A 10 mm laminate shelf, 86 mm deep, runs along the front of a conveyor on two brackets, so 240 are needed a year. Taking the conveyor's plate as y 0 and the shelf's underside as z 0, each bracket is held by two M5 screws that come through the plate at z -10 and -28, and holds the shelf by two countersunk M3 screws from above, 20 and 44 mm out. When someone leans on the shelf's front edge, near its end, one bracket sees about 165 N down at 86 mm from the plate.

The load makes 165 x 86 = 14 N m at the plate. With the lower edge as pivot, 8 and 26 mm from the screws, the upper M5 is pulled with about 500 N, which 7.5 mm of thread in aluminium holds easily.

I profile the bracket from 12 mm 6061 plate. It is 36 mm high at the plate and reaches 56 mm out, past the second shelf screw. Its underside slopes up to a nose 12 mm high, because the moment falls off towards the front. At the root, 14,000 N mm on 12 x 36 mm gives about 6 MPa with the screw holes taken off.

All threads are in the bracket's edges: two M5 in the back and two M3 in the top. So no nut is needed, and nothing stands out below where hands and cable tails pass. Both joints hang on these four holes alone. They lie in the middle of the 12 mm thickness: M5 with 9 mm of thread at z -10 and -28, and M3 with 7 mm of thread at 20 and 44 mm out. The screws go 7.5 and 6 mm deep, so they clamp before they run out of thread.

The part in FreeCAD (millimetres):

```python
"""Shelf bracket."""

import FreeCAD as App
import Part
from FreeCAD import Vector


def about(middle, width):
    return middle - width / 2, middle + width / 2


def mid(limits):
    return sum(limits) / 2


class Span:
    """The room that a piece takes in the machine. The piece's origin is the middle of its underside."""

    def __init__(self, x, y, z):
        self.x, self.y, self.z = x, y, z

    @property
    def size(self):
        return Vector(*(high - low for low, high in (self.x, self.y, self.z)))

    @property
    def origin(self):
        return Vector(mid(self.x), mid(self.y), self.z[0])


CHAIN_Y = -236
PLATE_T, PLATE_GAP = 10, 40
FRONT_Y = CHAIN_Y - PLATE_GAP / 2 - PLATE_T
SHELF = Span((-215, 277), (-352, FRONT_Y), (700, 710))
SHELF_BRACKETS_X, SHELF_SCREWS_Y = (-142, 213), (-286, -310)
SHELF_BRACKET = Span(about(SHELF_BRACKETS_X[0], 12), (-322, FRONT_Y), (664, SHELF.z[0]))

DRILL_POINT = 0.3  # height of a 118 degree point, in diameters


def tapped_hole(d, pitch, depth, place, direction):
    """The room of a blind tapped hole, with its core drilled two pitches deeper."""
    core, end = d - pitch, depth + 2 * pitch
    thread = Part.makeCylinder(d / 2, depth, place, direction)
    drilled = Part.makeCylinder(core / 2, end - depth, place + direction * depth, direction)
    point = Part.makeCone(core / 2, 0, DRILL_POINT * core, place + direction * end, direction)
    return thread.fuse([drilled, point])


x = SHELF_BRACKET.x[0]
(front, back), (low, high) = SHELF_BRACKET.y, SHELF_BRACKET.z
points = [(back, low), (back, high), (front, high), (front, high - 12), (back - 18, low), (back, low)]
profile = Part.Face(Part.makePolygon([Vector(x, y, z) for y, z in points]))
bracket = profile.extrude(Vector(SHELF_BRACKET.size.x, 0, 0))

holes = []
for z in (672, 690):  # M5 in the back, for the screws through the conveyor's plate
    holes.append(tapped_hole(5, 0.8, 9, Vector(mid(SHELF_BRACKET.x), FRONT_Y, z), Vector(0, -1, 0)))
for y in SHELF_SCREWS_Y:  # M3 in the top, for the shelf's screws
    holes.append(tapped_hole(3, 0.5, 7, Vector(mid(SHELF_BRACKET.x), y, SHELF.z[0]), Vector(0, 0, -1)))
bracket = bracket.cut(holes)

result = bracket.translated(SHELF_BRACKET.origin * -1)
Part.show(result)
```
